The box that holds a drone's motor controller is open on one face and needs a cover, 12,000 a year. The rim is 71 x 25 mm with 4 mm corners, and has holes for 1.6 mm countersunk screws on a 64 x 18.6 mm pattern about its middle.

Below the rim lies a circuit board, 41 x 21 mm, with its top face 6.9 mm down. Foam pushes it up, and the cover must hold it at that height by its long edges. The box's inner walls stand 11 mm either side of the middle. Six vents in each long wall, 4.7 mm wide at 8.7 mm pitch, run up to the rim and must stay clear inside. A heat sink 19 mm wide, centred between those walls, ends level with the rim and has to be kept down. The box rides in propeller wash and sheds up to 17 W in bursts.

Besides covering the box, this part is the clamp for the board and the heat sink. I mould it in glass-filled nylon as a 1.5 mm plate with four fingers, so no separate clips or board screws are needed.

The fingers are 6.9 mm long and end on the board's long edges, where the foam holds the board against them. Each measures 2.6 x 1.3 mm at its root and tapers by 1° for release. They stand 8.7 mm to either side of the middle, which is opposite the solid webs between vents, so they block no air. Their outer faces lie 10.9 mm from the centre line. That leaves 0.1 mm to each wall and centres the lid before its screws go in. Between them 19.2 mm stays free for the heat sink.

The plate's inner face is flat and lands on the sink's fins as it meets the rim. It also closes the open ends of the vents. Countersunk holes keep the screw heads flush.

The model, in build123d:

```python
"""Controller lid."""

import math
from functools import cache
from build123d import *

DRAFT = 1
SMALL_HOLE = 1.8
SMALL_HEAD = 3
BOX_L, BOX_H, BOX_DEPTH, BOX_R, BOX_WALL = 71, 25, 13.1, 4, 1.5
LID_T = 1.5
LID_SCREWS = (64, 18.6)
BOX_VENT_PITCH = 8.7
ESC_T = 2
ESC_Z = 4.2
LEDGE = (2.6, 1.3)
LEDGE_X = BOX_VENT_PITCH


def grid(dx, dy):
    return [(i * dx / 2, j * dy / 2) for i in (-1, 1) for j in (-1, 1)]


FLIP = Rot(180, 0, 0)


def turned(*profile):
    """A solid of revolution about z through (radius, z) points."""
    with BuildPart() as body:
        with BuildSketch(Plane.XZ):
            Polygon(*profile, align=None)
        revolve(axis=Axis.Z)
    return body.part


def drafted(sketch, height, z=0.0, angle=DRAFT):
    """The sketch, laid at z and drawn out by height (up or down), narrowing as it goes."""
    base, pull = Plane.XY.offset(z), Vector(0, 0, math.copysign(1, height))
    prisms = [Solid.extrude(base * face, pull * abs(height)) for face in sketch.faces()]
    return [prism.draft([f for f in prism.faces() if abs(f.normal_at().Z) < 0.5], Plane(base.origin, z_dir=pull), angle) for prism in prisms]


def countersinks(points, z, inward):
    """Holes for the 1.6 mm countersunk screws, from the face at z."""
    hole = turned((0, 0), (SMALL_HEAD / 2 + 0.05, 0), (SMALL_HOLE / 2, (SMALL_HEAD - SMALL_HOLE) / 2 + 0.05), (SMALL_HOLE / 2, 3), (0, 3))
    return [hole.moved(Pos(x, y, z) * (Location() if inward > 0 else FLIP)) for x, y in points]


def box_outline():
    with BuildSketch() as outline:
        RectangleRounded(BOX_L, BOX_H, BOX_R)
    return outline.sketch


@cache
def make_controller_lid():
    with BuildPart() as lid:
        add(drafted(box_outline(), LID_T))
        with BuildSketch():                             # fingers centre the lid and hold the board down
            with GridLocations(2 * LEDGE_X, BOX_H - 2 * BOX_WALL - 0.2 - LEDGE[1], 2, 2):
                Rectangle(*LEDGE)
        extrude(amount=ESC_Z + ESC_T - BOX_DEPTH, taper=DRAFT)
        add(countersinks(grid(*LID_SCREWS), LID_T, -1), mode=Mode.SUBTRACT)
    return lid.part


result = make_controller_lid()
```
